This propeller turns anticlockwise, seen from above, and lifts a quadcopter that is flown as a training target. Each craft uses two, so 4,000 a year, and many more as spares: they are hit, and should bend before they shatter.

The motor has an M5 shaft and a serrated seat 11 mm across. Taking the seat as zero, the shaft rises 13.5 mm, with thread from 4 mm upward. A flanged locknut, 5 mm high with a 10.5 mm flange, clamps the hub, and friction alone carries the torque.

The craft's box begins 73.9 mm from the shaft's axis, and the next motor is 158 mm away. Keep the disc within 140 mm.

At full power the motor turns about 20,000 rpm and should lift about 5 N. The craft must reach 80 km/h.

Speed sets the pitch: 90 mm a turn at 20,000 rpm is 108 km/h, which leaves something for slip and drag. Three blades on a 127 mm disc stay 10 mm outside the box.

Polycarbonate bends a long way before it breaks, and it moulds cheaply in these numbers. But it cracks early from a sharp inner corner, and a hit may snap off a blade that meets the hub with no radius. So a collar rounds each root to 0.8 mm, and to about 0.5 mm in the tightest corner, under the trailing edge. Polycarbonate this thin still breaks tough from the 0.25 mm notch of the Izod test. The collar takes about 0.7 mm of hub below the blade. An underside only 0.7 mm above the seat would leave no room, so the blade's root is set flatter, and there the underside is more than 1 mm up. This also leaves room for the collar below the hub's top face. The collar is drawn as four narrow flats with blunt bends of less than 30 degrees, which the toolmaker blends as he polishes the mould. The blades thin from 2.2 mm near the hub to 1.1 mm at the tip. At full speed each pulls outward with about 110 N, or 6 MPa over the 18 mm² at its root. The trailing edge is 0.5 mm thick, so that the mould fills.

The hub is 12 mm across, wide enough for the seat and the nut's flange. At 6.5 mm high it covers the plain part of the shaft and leaves 2 mm of thread above the nut. Its bore is reamed to 5.03 mm after moulding, because the bore alone centres the propeller. The hub's side has 1 degree of draft.

CAD program (CadQuery, mm):

```python
"""Propeller CCW."""

import cadquery as cq

DRAFT = 1
BLADES, HUB_D, HUB_H = 3, 12, 6.5
BORE = 5.03  # reamed, it centres the hub on the M5 shaft
ROOT_R = 0.8  # a blade would snap off at a sharp root; the tightest corner comes to about 0.5
# height over the hub's side and distance from the blade's skin, as shares of that radius; the ends are sunk in hub and blade
COLLAR = [(-0.15, 1.2), (0.1, 0.58), (0.3, 0.3), (0.58, 0.1), (1.2, -0.15)]
TRAILING_T = 0.5  # the thinnest edge that fills
# the first two rows keep the root's radius clear of the hub's end faces
BLADE = [(3, 4.2, 4.1, -4.2, 2.1, 2.2), (7, 5, 4.5, -5.3, 0.7, 2.2), (13, 5.7, 5.5, -6.3, -1.2, 2), (20, 5.9, 5.6, -6.7, -1.6, 1.8),
         (30, 5.1, 4.5, -6.4, -0.9, 1.5), (42, 3.6, 3.1, -6, -0.2, 1.3), (54, 2, 1.9, -5.8, 0.1, 1.1), (59, 1.1, 1.5, -5.8, 0.2, 1.1),
         (62, -0.5, 1.1, -5.8, 0.3, 1.1), (63.2, -3, 0.7, -5.8, 0.3, 1.1)]
AEROFOIL = [(0.03, 0.48), (0.12, 0.83), (0.3, 1), (0.55, 0.82), (0.8, 0.42), (1, 0)]  # share of chord, share of thickness


def blade_outline(lead_y, lead_z, trail_y, trail_z, thickness):
    lead, trail = cq.Vector(lead_y, lead_z), cq.Vector(trail_y, trail_z)

    def skin(share):
        return [lead + (trail - lead) * u + cq.Vector(0, share * thickness * t + (1 if share > 0 else -1) * u * TRAILING_T / 2) for u, t in AEROFOIL]

    back, face = skin(0.7), skin(-0.3)
    return [*back[::-1], lead, *face]


def blade_section(radius, *shape):
    return cq.Workplane("YZ").workplane(offset=radius).spline(blade_outline(*shape)).close().val()


def outline_around(distance, radius, *shape):
    """Points this far outside the blade's skin; the last lies behind the trailing edge."""
    skin = blade_outline(*shape)
    loop, points = [*skin, (skin[0] + skin[-1]) * 0.5], []
    for before, at, after in zip([loop[-1], *loop], loop, [*loop[1:], loop[0]]):
        along = (at - before).normalized() + (after - at).normalized()
        out = at + cq.Vector(-along.y, along.x).normalized() * distance
        points.append(cq.Vector(radius, out.x, out.y))
    return points


def collar_ring(distance, height=0, x=None):
    """Two edges round the blade's root, at a height over the hub's side or in the plane at x."""
    points = []
    for a, b in zip(outline_around(distance, *BLADE[0]), outline_around(distance, *BLADE[1])):
        way = (b - a) * (1 / (b.x - a.x))
        if x is None:
            r = HUB_D / 2 - a.z * DRAFT / 57.3 + height  # 57.3 degrees to the radian
            p, q = a.x + a.y * way.y, 1 + way.y ** 2
            move = ((p ** 2 - q * (a.x ** 2 + a.y ** 2 - r ** 2)) ** 0.5 - p) / q
        else:
            move = x - a.x
        points.append(a + way * move)
    return [cq.Edge.makeSpline(points[:-1]), cq.Edge.makeSpline([*points[-2:], points[0]])]


def make_collar():
    """The rounding of a blade's root; its flat ends are hidden in the hub and in the blade."""
    rings = [collar_ring(ROOT_R * distance, ROOT_R * height) for height, distance in COLLAR]
    rings = [collar_ring(ROOT_R * COLLAR[0][1], x=2), *rings, collar_ring(ROOT_R * COLLAR[-1][1], x=7.6)]
    faces = [cq.Face.makeRuledSurface(*edges) for pair in zip(rings, rings[1:]) for edges in zip(*pair)]
    faces += [cq.Face.makeFromWires(cq.Wire.assembleEdges(ring)) for ring in (rings[0], rings[-1])]
    return cq.Solid.makeSolid(cq.Shell.makeShell(faces))


blade = cq.Solid.makeLoft([blade_section(*row) for row in BLADE])
collar = make_collar()
propeller = cq.Workplane("XY").circle(HUB_D / 2).extrude(HUB_H, taper=DRAFT)
for i in range(BLADES):
    for part in (blade, collar):
        propeller = propeller.union(cq.Workplane(obj=part).rotate((0, 0, 0), (0, 0, 1), i * 360 / BLADES))

result = propeller.faces(">Z").workplane(origin=(0, 0, HUB_H)).hole(BORE)
```
